Each of a motor's two brushes needs a part that presses it on the commutator and brings it 0.8 A. Taking the motor's axis as datum, with x along the brush's push, the brush back lies at x = 5.25 mm, centred on y = 0, and is 2 mm wide and 3 mm long axially. The terminal offers a flat face at y = 7.75 mm, running from x = 1.25 to 3.25 mm. Both joints are soldered. A new brush needs 0.2 to 0.3 N, and must still be pressed after 1 mm of wear. The yearly need is 4,000.

One strip can be both spring and conductor, so I use a phosphor bronze leaf, stamped and bent into an L. It is 3 mm wide, to match the brush's axial length, and 0.1 mm thick.

The foot is 4 mm long: 2 mm is soldered to the terminal and 2 mm stays free to bend. The leg runs down behind the brush and ends 1.3 mm past its centre. The corner has a 0.4 mm inside radius.

The shape is drawn as it sits. It is formed 18 degrees further toward the axis, which is 2.4 mm at the brush. With 27.5 N·mm² of bending stiffness, that gives 0.24 N new and about 0.14 N after 1 mm of wear.

Bending stress is 0.24 × 7.7/0.005 = 370 MPa, so the strip must be spring-hard. The current is 2.7 A/mm².

The part in CadQuery (millimetres):

```python
"""Brush spring. Foot and brush are both on the shaft's side of the leg, so the overbend presses the brush on the commutator."""

import cadquery as cq

COMMUTATOR_D = 6.5
TERMINAL_OFF = 8
TERMINAL_T = 0.5
POST_W = 2
BRUSH_L = 3
BRUSH_H = 2
LEAF_T, LEAF_BEND, LEAF_TIP, FOOT_FREE = 0.1, 0.4, 1.3, 2
BRUSH_BACK = COMMUTATOR_D / 2 + BRUSH_H
FOOT_END = BRUSH_BACK - FOOT_FREE - POST_W
FOOT_TOP = TERMINAL_OFF - TERMINAL_T / 2

back, under = BRUSH_BACK + LEAF_T, FOOT_TOP - LEAF_T
bend_out = LEAF_BEND + LEAF_T

result = (
    cq.Workplane("XY")
    .moveTo(BRUSH_BACK, -LEAF_TIP)
    .lineTo(back, -LEAF_TIP)
    .lineTo(back, FOOT_TOP - bend_out)
    .tangentArcPoint((-bend_out, bend_out), relative=True)
    .lineTo(FOOT_END, FOOT_TOP)
    .lineTo(FOOT_END, under)
    .lineTo(BRUSH_BACK - LEAF_BEND, under)
    .tangentArcPoint((LEAF_BEND, -LEAF_BEND), relative=True)
    .close()
    .extrude(BRUSH_L / 2, both=True)
)
```
